- This is the middle section of a robot joint's body. It carries a brake and the rotor's rear bearing, and lets cables pass.
- Heights are from its face on the motor housing, rearward plus.
- Motor housing: bore 64 mm, 4.8 mm deep; four M3 threads on a 72 mm circle at 30° and every 90°; a 2 mm dowel at 36.5°, standing out 2 mm.
- Brake: 60 mm diameter, back face at +16.5 mm, four M3 threads in it on 55 mm at 30° and every 90°. Torque 0.5 N m.
- Bearing 42 x 7 mm, +17 to +24 mm, sliding under a 2 mm spring washer that is closed in at +26 mm.
- Cover: seats at +24.5 mm, bore 65 mm, four M2.5 screws on 72 mm at 45° and every 90°; a 2 mm dowel at 39.5°.
- Board posts: M2.5 studs on 56 mm at the cover screws' angles.
- Plugs of up to 9.4 x 6 mm pass from front to rear near 166°, 247° and 342°.
- The 80 mm arm link slides over it. 1,500 a year.

Only 0.5 N m of brake torque and the rotor's bearing load act here, so aluminium 6061 is enough. The piece is turned from both ends, milled and anodised.

The brake enters a 60.1 mm bore from the front and is screwed against a floor. That floor, 9.5 mm thick with the raised deck, also holds the bearing's 42.01 mm bore, in which the outer ring can slide.

Four curved ways, 11 mm wide, run right through and pass the plugs with their latches. They leave about 2.4 mm of outer wall and four solid columns, and all screws, dowels and posts stand in these columns.

The front pilot is 4.5 mm long and 63.97 mm in diameter. The rear deck, 1.5 mm high, centres the cover. The outside is 79.9 mm, so that the link slides over it. Screw heads are sunk into the rear face, clear of the cover.

CAD program (build123d, mm):

```python
"""Brake housing."""

import math
from build123d import *

BODY_D = 80
BRAKE_H = 24.5
SEAM = 0.2
REAR_D = BODY_D - 0.1  # brake housing and cover, over which the fixed link slides to its seat on the motor housing
EDGE = 0.3  # broken edges and lead-ins
PILOT_PLAY = 0.03
JOURNAL_PLAY = 0.01  # lets the bearing's outer ring slide in its bore
PITCH = {2: 0.4, 2.5: 0.45, 3: 0.5}
CLEARANCE = {2: 2.4, 2.5: 2.9, 3: 3.4}
COUNTERBORE = {2.5: 5, 3: 6}
RUN_OUT = 3  # pitches of plain hole under a blind thread
SUNK = 0.3  # heads lie so far under their face
SCREW_CIRCLE = 72  # all screws that hold the housings together
BRAKE_SCREWS = [30 + 90 * k for k in range(4)]
BRAKE_SCREW_SEAT = 19  # above the brake housing's face
COVER_SCREWS = [45 + 90 * k for k in range(4)]
THREAD_DEPTH = 7  # in the housings' end faces
DOWEL_D, DOWEL_L, DOWEL_PLAY = 2, 6, 0.2
LOWER_DOWEL, UPPER_DOWEL = 36.5, 39.5  # angles
REAR_BEARING = (30, 42, 7, 3, 22)
JOINT_PILOT_D, JOINT_PILOT_H = 64, 4.5  # it guides the brake before the disc meets the hub
BRAKE_SEAT = 16.5
DECK_D, DECK_H = 65, 1.5  # the raised middle, on which the cover is centred
WAY_CIRCLE, WAY_W, WAY_START, WAY_ARC = 64, 11, 62, 39  # four cable ways, which pass the plugs
STANDOFF_CIRCLE = 56
YOKE_D = 60
BRAKE_CIRCLE = 55
LOWER_STUD = 6


def polar(diameter, angles):
    """Points (x, y) on a circle."""
    return [(diameter / 2 * math.cos(math.radians(a)), diameter / 2 * math.sin(math.radians(a))) for a in angles]


def ring_of(diameter, angles, z=0):
    """Places on a circle, at the height z."""
    return [Pos(x, y, z) for x, y in polar(diameter, angles)]


def half_section(corners):
    """The sketch of a turned piece. A corner is (diameter, height), with a chamfer, or a radius written negative, as its third size."""
    with BuildSketch(Plane.XZ) as half:
        with BuildLine():
            Polyline(*[(d / 2, z) for d, z, *_ in corners], close=True)
        make_face()
        for d, z, size in (c for c in corners if len(c) == 3):
            corner = half.vertices().sort_by_distance((d / 2, z, 0))[0]
            if size > 0:
                chamfer(corner, size)
            else:
                fillet(corner, -size)
    return half.sketch


def drill_point(d):
    return d / 2 / math.tan(math.radians(70))


def blind_thread(d, depth, mouth=None):
    """A tapped hole that goes down from z = 0: countersink, thread, run-out and the drill's point."""
    mouth, core, floor = mouth or d + 0.4, d - PITCH[d], -depth - RUN_OUT * PITCH[d]
    corners = [(0, 0), (mouth, 0), (d, (d - mouth) / 2), (d, -depth), (core, -depth), (core, floor), (0, floor - drill_point(core))]
    with BuildPart() as hole:
        revolve(half_section(corners), Axis.Z)
    return hole.part


def pin_hole(d, depth):
    """A reamed blind hole that goes down from z = 0."""
    core, floor = d - 0.2, -depth - 0.6
    corners = [(0, 0), (d + 0.4, 0), (d, -0.2), (d, -depth), (core, -depth), (core, floor), (0, floor - drill_point(core))]
    with BuildPart() as hole:
        revolve(half_section(corners), Axis.Z)
    return hole.part


FLIP = Rot(180, 0, 0)
BRAKE_HOUSING_OUTSIDE = [
    (JOINT_PILOT_D - PILOT_PLAY, -JOINT_PILOT_H, EDGE), (JOINT_PILOT_D - PILOT_PLAY, 0), (REAR_D, 0, SEAM), (REAR_D, BRAKE_H, SEAM),
    (DECK_D - PILOT_PLAY, BRAKE_H), (DECK_D - PILOT_PLAY, BRAKE_H + DECK_H, EDGE)]
BRAKE_HOUSING_INSIDE = [
    (REAR_BEARING[1] + JOURNAL_PLAY, BRAKE_H + DECK_H, EDGE), (REAR_BEARING[1] + JOURNAL_PLAY, BRAKE_SEAT, EDGE),
    (YOKE_D + 0.1, BRAKE_SEAT), (YOKE_D + 0.1, -JOINT_PILOT_H, EDGE)]

top = BRAKE_H + DECK_H
with BuildPart() as housing:
    revolve(half_section(BRAKE_HOUSING_OUTSIDE + BRAKE_HOUSING_INSIDE), Axis.Z)
    with BuildSketch(Plane.XY.offset(-JOINT_PILOT_H)):
        for k in range(4):
            SlotArc(Edge.make_circle(WAY_CIRCLE / 2, start_angle=WAY_START, end_angle=WAY_START + WAY_ARC), WAY_W, rotation=90 * k)
    extrude(amount=top + JOINT_PILOT_H, mode=Mode.SUBTRACT)
    with Locations(ring_of(SCREW_CIRCLE, BRAKE_SCREWS, BRAKE_H)):
        CounterBoreHole(CLEARANCE[3] / 2, COUNTERBORE[3] / 2, BRAKE_H - BRAKE_SCREW_SEAT)
    with Locations(ring_of(BRAKE_CIRCLE, BRAKE_SCREWS, top)):
        CounterBoreHole(CLEARANCE[3] / 2, COUNTERBORE[3] / 2, 3 + SUNK)
    with Locations(ring_of(SCREW_CIRCLE, COVER_SCREWS, BRAKE_H)):
        add(blind_thread(2.5, THREAD_DEPTH), mode=Mode.SUBTRACT)
    with Locations(ring_of(STANDOFF_CIRCLE, COVER_SCREWS, top)):
        add(blind_thread(2.5, LOWER_STUD), mode=Mode.SUBTRACT)
    with Locations(ring_of(SCREW_CIRCLE, [UPPER_DOWEL], BRAKE_H)):
        add(pin_hole(DOWEL_D, DOWEL_L - 2), mode=Mode.SUBTRACT)
    with Locations(ring_of(SCREW_CIRCLE, [LOWER_DOWEL])[0] * FLIP):
        CounterSinkHole((DOWEL_D + DOWEL_PLAY) / 2, DOWEL_D / 2 + EDGE, DOWEL_L / 2, 90)

result = housing.part
```
